Above its deck, our robot cell's right side is a 2 mm steel skin with a free front edge that flutters and gets knocked. We need an upright that stiffens this edge and carries two brackets.

Take x from the cell's centre, y back from the cabinet front, z from the floor. The skin's outer face is x 770, its free edge y 235, and its top z 2,445. Screws come through the skin from inside: M5 at y 260, z 1,130, 1,720 and 2,310.

The brackets sit on the upright's outer side and reach 178 mm out. Each has two M5 screws at y 255: z 1,040 and 1,066 for the lower, 1,414 and 1,440 for the upper. Each bracket extends 12 mm below its lower screw. Allow for a 200 N hand load on a bracket's tip. Stay within 40 mm of the skin.

Stock rectangular tube does this without any forming: 50 × 25 × 2.5 mm S235, sawn to 2,245 mm, drilled and powder-coated. It lies with its 50 mm side on the skin, flush with the free edge, and runs from z 200 to the top, so the edge is backed over its whole height. It stands out 25 mm.

A closed tube cannot be reached from inside, so every screw gets a rivet nut in a 7.1 mm hole: three in the inner wall for the skin, four in the outer wall for the brackets.

The bracket load sets the pull on those nuts. 200 N × 178 mm = 36 N m, and the upper screw sits 38 mm above the bracket's lower edge, so it sees about 940 N if it works alone. The 2.5 mm wall gives an M5 nut a firm grip for that.

CAD program (CadQuery, mm):

```python
"""Right trim."""

import cadquery as cq

RIVET_NUT_HOLE = {5: 7.1, 6: 9.1, 8: 11.1}
HALF_W = 770
TOP = 2445
TRIM_Y = 235
TRIM, TRIM_Z = (25, 50, 2.5), 200
SIDE_BRACKET_Z = (1078, 1452)
TRIM_BOLTS = [(TRIM_Y + TRIM[1] / 2, z) for z in (1130, 1720, 2310)]
SIDE_BRACKET_BOLTS = [(TRIM_Y + 20, z + dz) for z in SIDE_BRACKET_Z for dz in (-12, -38)]


def riveted(x, points, t):
    """The holes for a pattern's rivet nuts in a sheet."""
    return cq.Workplane("YZ", origin=(x, 0, 0)).pushPoints(points).circle(RIVET_NUT_HOLE[5] / 2).extrude(t)


def prism(width, depth, radius):
    return (
        cq.Workplane("XY", origin=(HALF_W + TRIM[0] / 2, TRIM_Y + TRIM[1] / 2, TRIM_Z))
        .rect(width, depth)
        .extrude(TOP - TRIM_Z)
        .edges("|Z")
        .fillet(radius)
    )


part = (
    prism(TRIM[0], TRIM[1], 2 * TRIM[2])
    .cut(prism(TRIM[0] - 2 * TRIM[2], TRIM[1] - 2 * TRIM[2], TRIM[2]))
    .cut(riveted(HALF_W, TRIM_BOLTS, TRIM[2]))
    .cut(riveted(HALF_W + TRIM[0], SIDE_BRACKET_BOLTS, -TRIM[2]))
)

result = part
```
